A satellite's solar wing hangs on one long tube, which a rotary drive turns to follow the Sun. This part connects the two.

- Datum: the drive's flange face. It is 180 mm across, with a pilot 25 mm in diameter and 3 mm high, and six 9 mm holes on a 160 mm circle.
- M8 screws come through it from the drive's side and reach 8 mm past the face.
- On the other side stands the wing's tube: aluminium 6061-T6, 60 mm outside, 4 mm wall.
- Wires run from the drive's hollow shaft into the tube.
- The drive turns the wing with 178 N m, 350 at peak. Engine burns bend it with about 50 N m.
- On the ground the wing is hung from a frame.
- Two a year, for vacuum and sunlight.

Torque has to pass from a wide bolt circle into a narrow tube, so this is a plain disc, 180 mm across and 12 mm thick. It is aluminium 6061-T6, like the tube, and the two are welded. It is turned, because the 25 mm bore centres the wing on the drive's pilot. A 0.5 mm chamfer leads the pilot in, and the wires use the same bore.

Six M8 threads go right through; the screws fill 8 of the 12 mm. At 350 N m each carries 350 / 0.08 / 6 = 730 N sideways, which friction holds.

The weld is the weak place. At peak torque the tube's root sees 350,000 / 18,500 = 19 MPa in shear, and burns add little. But welding softens this alloy, and I estimate that a 2 g knock on the open wing would break the joint, so the wing stays in its frame on the ground.

The part in CadQuery (millimetres):

```python
"""Spine flange."""

import cadquery as cq

LEAD_IN = 0.5
FLANGE_R = 90
FLANGE_T = 12
FLANGE_BOLT_R = 80
PILOT_D = 25

flange = (
    cq.Workplane("XY")
    .circle(FLANGE_R)
    .circle(PILOT_D / 2)
    .extrude(FLANGE_T)
    .faces("<Z")
    .edges(cq.selectors.RadiusNthSelector(0))
    .chamfer(LEAD_IN)
    .faces(">Z")
    .workplane(origin=(0, 0, 0))
    .polarArray(FLANGE_BOLT_R, 30, 360, 6)
    .hole(8)
)

result = flange
```
